- Hangs a tool under the end of a lifting arm and lets it turn without end. Heights are down from the housing's top face.
- The housing is 140 mm long and 88 mm across at its lower end. It holds two taper roller bearings 32008, bore 40 mm; the outer faces of their cones lie at 25 and 129 mm.
- A KM8 nut (M40 x 1.5) with a tab washer clamps them from above. There is room up to 5 mm from the top face.
- A lip seal for a 50 mm shaft sits at 132 to 140 mm.
- The tool's top plate meets the shaft at 162 mm, with four M10 bolts from below on an 80 mm square.
- A rotary air union screws in from below, M27 x 2, 16 mm long; its 18 mm stem runs up through the shaft. The stem goes in from below too, and its upper end is a hexagon 20 mm across flats.
- Load: 2 kN hanging, and 300 N·m from pushing the tool.
- Indoors. 150 a year.

The load is light for the bearings' size, so plain C45 is enough. In the 40 mm journal with its 25 mm bore, 300 N·m gives about 56 MPa. The shaft is turned in one piece, ground at the bearing seats and under the seal, and zinc plated elsewhere. The ground faces are masked for it, as zinc would take up the bearings' fit and wear under the seal's lip.

The 25 mm bore lets the hexagon of the union's stem through, which is 23.1 mm across its corners, with about 1 mm to spare on each side. It opens to an M27 x 2 thread at the foot. Below the lower cone the shaft steps to 50 mm for the seal. It then widens to 88 mm, 1 mm under the housing, so that the two read as one body and the gap stays small.

The foot is a flange 134 mm across and 13 mm thick. Four M10 threads go right through it on the 80 mm square. The body above is 100 mm across where it meets the flange, so the threads break out just beside it.

At the top are the M40 x 1.5 thread, a relief groove and a 7 mm keyway for the washer's tab. The weight hangs from the nut.

The model, in CadQuery:

```python
"""Wrist shaft."""

import math
import cadquery as cq

G6 = 0.01
TAPER_WRIST = (40, 68, 19, 19, 14.5, 1, 1, 6.6, 22, 13.856, 12.358, -114.304, 126.157)  # 32008
LOCKS = {80: (105, 15, 95, 112, 1.75, 10, 3.5), 60: (80, 11, 73, 86, 1.5, 8, 2.5), 40: (58, 9, 50, 62, 1.25, 6, 2.5)}  # DIN 981 nut: outside, height; DIN 5406 washer: ring, teeth, thickness, tab's width and depth
HOSE_BORE = 25
UNION_THREAD = (27, 2)
WRIST_D = 134
WRIST_BODY = 88
WRIST_H = 140
WRIST_SEATS = (-110, -44)
WRIST_COLLAR = 50
SHAFT_END = -162
POST_PITCH = 80


def threaded_end(d, start, end):
    """Half section of a shaft's fine thread, from its chamfer to its relief groove."""
    way, r = math.copysign(1, end - start), d / 2
    return [(r - 1.5, start), (r, start + 1.5 * way), (r, end), (r - 1.5, end), (r - 1.5, end + 4 * way), (r - G6, end + 4 * way)]


def keyway_size(d):
    return LOCKS[d][5] + 1, LOCKS[d][6] + 0.5


def keyway(d, start, end):
    """For the tab of a DIN 5406 washer: open at the shaft's end, it runs on under the bearing's cone."""
    width, depth = keyway_size(d)
    return (
        cq.Workplane("YZ", origin=(d / 2 - depth, 0, 0))
        .center(0, (start + end) / 2)
        .slot2D(abs(end - start) + width, width, 90)
        .extrude(depth + 1)
    )


WRIST_NUT_Z, WRIST_SHAFT_TOP = WRIST_SEATS[1] + TAPER_WRIST[2], -12

r, back, rim = TAPER_WRIST[0] / 2, WRIST_SEATS[0] - TAPER_WRIST[2], WRIST_D / 2

shaft = (
    cq.Workplane("XZ")
    .moveTo(HOSE_BORE / 2, WRIST_SHAFT_TOP)
    .polyline(threaded_end(2 * r, WRIST_SHAFT_TOP, WRIST_NUT_Z), includeCurrent=True)
    .lineTo(r - G6, back + 1)
    .tangentArcPoint((1, -1))
    .polyline(
        [
            (WRIST_COLLAR / 2 - 1, back),
            (WRIST_COLLAR / 2, back - 2),
            (WRIST_COLLAR / 2, -WRIST_H - 1),
            (WRIST_BODY / 2, -WRIST_H - 1),
            (WRIST_BODY / 2 + 6, SHAFT_END + 13),
            (rim - 1, SHAFT_END + 13),
            (rim, SHAFT_END + 12),
            (rim, SHAFT_END),
            (HOSE_BORE / 2, SHAFT_END),
        ],
        includeCurrent=True,
    )
    .close()
    .revolve(360, (0, 0), (0, 1))
)

bottom = cq.Workplane("XY", origin=(0, 0, SHAFT_END))
union_bore = bottom.circle(UNION_THREAD[0] / 2).extrude(20)
post_holes = (
    cq.Workplane("XY", origin=(0, 0, SHAFT_END))
    .rarray(POST_PITCH, POST_PITCH, 2, 2)
    .circle(10 / 2)
    .extrude(13)
)

result = shaft.cut(union_bore).cut(post_holes).cut(keyway(2 * r, WRIST_SHAFT_TOP, WRIST_NUT_Z))
```
